The load bin of a tall delivery robot is a thin plastic tub. This part supports its floor, high up in the tower, where every gram makes the robot easier to tip.

Datum: the tower's upright axis; x across, y forward, in mm.
- Below: four 12 mm pillars with M3 threads in their tops, at (±125, −83.5) and (±122, 55).
- Above: the tub's flat floor, fixed by M4 screws from inside at (±95, −100) and (±95, 60). The fitter cannot reach underneath. A moulding mark stands proud in the middle of the floor.
- The pillars' tops lie 3 mm below the tub's floor. Near the axis, screw heads on a moving arm pass 3 mm below the level of the pillars' tops.
- A door turns round the bin; stay inside radius 190.
- Load 100 N. Occasional spills.
- 1,500 a year.

Weight and spills point to aluminium. In 5052, 3 mm thick, the plate weighs about 0.55 kg, where steel would weigh 1.6, and it needs no coating. It is flat, so laser cutting and countersinking finish it.

- It measures 280 × 245 mm, which takes in all eight fixing points. Corner radii of 30 mm keep it within radius 174, clear of the door.
- The pillar holes are countersunk for M3, so the tub lies flat on the plate.
- Four 5.4 mm holes take self-clinching M4 nuts, because nobody can hold a loose nut underneath.
- A 10 mm hole in the middle makes room for the moulding mark.
- As a beam 249 mm between pillars with 100 N in the middle, it is stressed to 6,225 / 367 = 17 MPa. It sags 100 × 249³ / (48 × 70,000 × 551) = 0.8 mm, which leaves about 2 mm above the moving screw heads.

The model, in CadQuery:

```python
"""Bin deck."""

import math
import cadquery as cq

DOOR_TRAVEL = 90
BIN_W = 280
BIN_D = 245
CLEAR = {3: 3.4, 4: 4.5, 5: 5.5, 6: 6.6}
CLINCH = {4: 5.4, 5: 6.4}  # holes for self-clinching nuts
DECK_T = 3
BUFFER_D = 18
ARM_W = 40
ARM_BEARING = DOOR_TRAVEL / 2
STOP_R = 150
STOP_BEARING = ARM_BEARING + math.degrees(math.asin((ARM_W + BUFFER_D) / 2 / STOP_R))
BIN_SCREWS = [(x, y) for y in (-100, 60) for x in (-95, 95)]


def polar(radius, bearing):
    return (radius * math.sin(math.radians(bearing)), -radius * math.cos(math.radians(bearing)))


def around(radius, bearings):
    return [polar(radius, b) for b in bearings]


def pairs(*places):
    return [(side * x, y) for x, y in places for side in (-1, 1)]


BIN_PILLARS = around(STOP_R, (-STOP_BEARING, STOP_BEARING)) + pairs((122, 55))

result = (
    cq.Workplane("XY")
    .box(BIN_W, BIN_D, DECK_T, centered=(True, True, False))
    .edges("|Z")
    .fillet(30)
    .faces(">Z")
    .workplane(origin=(0, 0, DECK_T))
    .pushPoints(BIN_SCREWS)
    .hole(CLINCH[4])
    .faces(">Z")
    .workplane(origin=(0, 0, DECK_T))
    .hole(10)  # the middle one is room for the tub's sprue mark
    .faces(">Z")
    .workplane(origin=(0, 0, DECK_T))
    .pushPoints(BIN_PILLARS)
    .cskHole(CLEAR[3], 2.24 * 3, 90)  # the seat and clearance hole of an ISO 10642 screw
)
```
